- One of four supports that hold a small cart's load deck above its chassis, inside a sheet-metal waist.
- Datum: the post's axis where it meets the chassis plate; heights are measured up from there.
- Chassis plate: 6 mm thick, with a 9 mm hole on the axis.
- Deck underside: 118 mm up, resting on the post.
- Waist cover: its inner face is 10 mm outboard of the axis. It has slots for an M4 screw 68 mm up and an M6 screw 108 mm up.
- Deck lug: its end face is 10 mm inboard of the axis, with an M6 thread 108 mm up, in line with the cover's upper slot.
- Load at the head: 200 N down and 100 N sideways in an emergency stop.
- Dry indoor use; 240 a year.

The cover and the lug need two flat, parallel faces 20 mm apart, so 20 mm square aluminium 6061-T6 bar fits as it comes. It is sawn to 118 mm, then drilled and tapped.

An M8 thread, 18 mm deep, in the foot takes one screw from under the chassis plate. At 68 mm a threaded M4 cross hole holds the waist cover. At 108 mm a 6.6 mm hole lets an M6 screw pass from the cover side into the lug, so one screw clamps cover, post and lug together.

The sideways load bends the foot most: 100 N x 118 mm = 11,800 N mm. Divided by the solid section's 20³/6 = 1,333 mm³, that is about 9 MPa, and the threaded bore on the axis hardly changes it. The section is therefore set by its faces and screws, not by strength.

CAD program (build123d, mm):

```python
"""Deck post. Stands on the chassis plate, inside the waist"""

from build123d import *

DECK_Z = 190
PLATE_T = 6
BRIDGE_Z = 66
BRIDGE_TOP = BRIDGE_Z + PLATE_T
POST = 20
WAIST_BOLT_Z = 140
LUG_Z = DECK_Z - POST / 2
POST_H = DECK_Z - BRIDGE_TOP
PITCH = {3: 0.5, 4: 0.7, 5: 0.8, 6: 1, 8: 1.25, 10: 1.5, 12: 1.75}
CLEAR = {3: 3.4, 4: 4.5, 5: 5.5, 6: 6.6, 8: 9, 12: 13}
UP = (0, 0, 1)
RIGHT = (1, 0, 0)
LEFT = (-1, 0, 0)
REAR = (0, 1, 0)
CUT = Mode.SUBTRACT
ON = (Align.CENTER, Align.CENTER, Align.MIN)


def facing(point, way, x=None):
    """A place at point whose z axis points along way."""
    return Location(Plane(point, x or (REAR if abs(way[0]) > 0.9 else RIGHT), way))


def drilled(d, depth, way, points):
    with Locations(*[facing(p, way) for p in points]):
        Cylinder(d / 2, depth, align=ON, mode=CUT)


def tapped(m, depth, way, points):
    """Blind threads; the tap drill goes three pitches deeper."""
    drilled(m, depth, way, points)
    drilled(round(m - PITCH[m] + 0.01, 1), depth + 3 * PITCH[m], way, points)


with BuildPart() as post:
    Box(POST, POST, POST_H, align=ON)
    tapped(8, 18, UP, [(0, 0, 0)])
    drilled(4, POST, LEFT, [(POST / 2, 0, WAIST_BOLT_Z - BRIDGE_TOP)])
    drilled(CLEAR[6], POST, LEFT, [(POST / 2, 0, LUG_Z - BRIDGE_TOP)])

result = post.part
```
